Two ultrasonic discs throw up small fountains in a closed bath. Fine mist should leave by a vertical tube, but splashes must not. Design the guard between them.

The datum is the centre of the tube's lower end. The tube is ABS, 50 mm outside and 45 mm bore, and hangs from the lid; the lid's own socket for it ends 13 mm above the datum. The discs lie 92 mm below, at 38 mm left and right. The liquid's surface is normally 52 mm below the datum and at worst 44 mm.

The bath's end walls are 76 mm left and right. Its front wall is 31 mm away, and a flat partition stands 29 mm behind. Fan air comes down through the lid 48 mm to the left and has to reach the liquid's surface before it goes up the tube.

The liquid is hypochlorous acid water. The guard should hang from the tube. Quantity: 300 a year.

The guard is a roof over the fountains with the tube's opening in its middle. The flat top is 60 mm wide with a 45 mm hole. Each disc's inner edge is 28 mm from the centre and the hole ends at 22.5 mm, so nothing thrown straight up enters the tube. Slanting splashes need more than that: the surface is 50 mm below the roof, so with a bare opening a drop from that edge that leans inward by more than about 6° goes in. A baffle therefore hangs under the opening: a flat plate 64 mm wide and 57 mm deep, held on 5 mm corner posts 15 mm below the flat top. Even from a disc's outer edge, 48 mm out, a straight line past the plate meets the flat top 25 mm from the centre, or 23 mm with the liquid at its highest, and so misses the hole. A drop that leaves a fountain higher up, or curves over the plate's edge, can still get in, but has to lean inward by more than 32° between that edge and the hole. The first sample is to be run with paper over the tube, where wet spots would show such drops. The mist enters from both sides, through the 10.2 mm between the plate's edges and the wings. That makes 1160 mm², less than the tube's 1590 mm² but over twice the 480 mm² by which the fan air comes in at the end wall.

From the flat top, two wings slope down at 40° to 68 mm either side. Splashes hit them and run back. The fan air lands on the left wing, slides down it and for the most part passes through the 8 mm left at the end wall, where it has to turn under the tip across the liquid. The tips hang 34 mm below the datum, 10 mm clear of the highest surface.

Front to back it measures 58.5 mm, 30 mm of it before the tube's centre, which leaves 0.5 mm at the partition and 1 mm at the front wall. Air that slips through the front slit can reach the tube without crossing the liquid. With 28.5 mm both ways that slit would be 2.5 mm, about a quarter of the open area on the fan's side; at 1 mm it is about an eighth. A collar rising 10 mm round the tube gives a cement joint, and the tube stops on the 2 mm roof.

ABS cements to the tube and stands the liquid. Moulding suits the thin roof and tapered collar, with the parting along the roof's underside. The baffle would be an undercut there, so it is moulded apart with its posts, which are cemented to the flat top's corners.

CAD program (FreeCAD, mm):

```python
"""Droplet shield. z = 0 is the roof's underside, 2 mm below the tube's lower end."""

import FreeCAD as App
import Part
from FreeCAD import Vector
from math import cos, radians, tan

RISER_D = 50
RISER_BORE = 45
SOCKET_PLAY = 0.2
COLLAR_H = 12
SHIELD, SHIELD_TOP, SHIELD_ANGLE, SHIELD_T = (136, 58.5), 60, 40, 2
SHIELD_Y = -0.75  # the middle of its depth: it reaches 30 forward and 28.5 back
BAFFLE, BAFFLE_DOWN = (64, 57), 15  # the plate under the opening, and the room over it
POST_D, POSTS = 5, (54, 50)
CEMENT_GAP = 0.05


def shield_section(thickness, y):
    """The roof over the discs: a flat top and two wings."""
    slope = radians(SHIELD_ANGLE)
    top, tip = SHIELD_TOP / 2, SHIELD[0] / 2
    under = [(top, 0), (tip, -(tip - top) * tan(slope))]
    over = [(tip, under[1][1] + thickness / cos(slope)), (top + thickness * tan(slope / 2), thickness)]
    outline = under + over + [(-x, z) for x, z in (under + over)[::-1]]
    points = [Vector(x, y, z) for x, z in outline]
    return Part.Face(Part.makePolygon(points + points[:1]))


shield = shield_section(SHIELD_T, SHIELD_Y - SHIELD[1] / 2).extrude(Vector(0, SHIELD[1], 0))

collar_base = Vector(0, 0, SHIELD_T)
collar = Part.makeCone(RISER_D / 2 + 2.4, RISER_D / 2 + 2.2, COLLAR_H - SHIELD_T, collar_base)
socket = Part.makeCone(RISER_D / 2 + CEMENT_GAP, RISER_D / 2 + SOCKET_PLAY, COLLAR_H - SHIELD_T, collar_base)
shield = shield.fuse(collar.cut(socket))
shield = shield.cut(Part.makeCylinder(RISER_BORE / 2, SHIELD_T))

# the baffle, moulded apart and cemented on by its posts
baffle = Part.makeBox(*BAFFLE, SHIELD_T, Vector(-BAFFLE[0] / 2, SHIELD_Y - BAFFLE[1] / 2, -BAFFLE_DOWN - SHIELD_T))
posts = [
    Part.makeCylinder(POST_D / 2, BAFFLE_DOWN, Vector(x, SHIELD_Y + y, -BAFFLE_DOWN))
    for x in (-POSTS[0] / 2, POSTS[0] / 2)
    for y in (-POSTS[1] / 2, POSTS[1] / 2)
]
shield = shield.multiFuse([baffle] + posts).removeSplitter()

result = shield
Part.show(result)
```
